When a drone lands on its splayed legs, the legs try to bend the thin frame plate that they hang from. Two braces under the plate tie the left leg's flange to the right one's: at each end an M3 screw comes down through plate and flange and stands 4.5 mm out below, the two screws are 103.9 mm apart, and each flange runs on about 20 mm inward from its screw. A 3 g landing on one skid puts 94 N 90 mm outboard of the leg's mount, shared by both braces; the leg mounts' sides stand about 6 mm from the line of the screws, a tray lies 14.5 mm below the flanges, and 3,000 braces are needed a year.

If the braces take all of the bending, each sees 94 × 90 / 2 = 4.2 N m. A 6 mm square bar has a section modulus of 6³ / 6 = 36 mm³, so the stress is 118 MPa, about half the yield of 6061-T6. The peak lies at the flange's inner edge, where the bar is solid, not at the screw hole.

The bar is 3 mm wide on each side of the screws, which leaves about 3 mm to the leg mounts, and 8.5 mm stays free above the tray. It is stock section sawn to 113 mm, so it needs no tool of its own.

The holes are tapped M3 right through. The bar is thus its own nut at both ends, and the fitter has no loose nuts to hold under the frame. The screws find 4.5 mm of thread in it.

The part in build123d (millimetres):

```python
"""Leg brace."""

import math
from build123d import *

SIDES = (-1, 1)  # right, left
FRAME_T = 2.5
ARM_Z = 186
ROOT_H = 34
LOWER_TOP = ARM_Z - ROOT_H / 2
LOWER_Z = LOWER_TOP - FRAME_T
LEG_X, SKID_Y, SKID_Z, LEG_TILT = 66, 138, 10.5, 30
MOUNT_Y = SKID_Y - (LOWER_Z - SKID_Z) * math.tan(math.radians(LEG_TILT))
FLANGE_HOLES = [(36, 7), (36, -7), (4, -27), (4, 27)]
BRACE = 6
BRACE_END = 4.5
HANGING = (Align.CENTER, Align.CENTER, Align.MAX)
GEAR_THUMBS, GEAR_BOLTS, BRACE_SCREWS = ([(LEG_X + along, s * (MOUNT_Y + out)) for s in SIDES for out, along in holes] for holes in (FLANGE_HOLES[:1], FLANGE_HOLES[1:2], FLANGE_HOLES[2:]))
BRACE_Y = BRACE_SCREWS[-1][1]

with BuildPart() as brace:
    Box(BRACE, round(2 * (BRACE_Y + BRACE_END)), BRACE, align=HANGING)
    with Locations(*[(0, s * BRACE_Y) for s in SIDES]):
        Hole(1.5)  # M3

result = brace.part
```
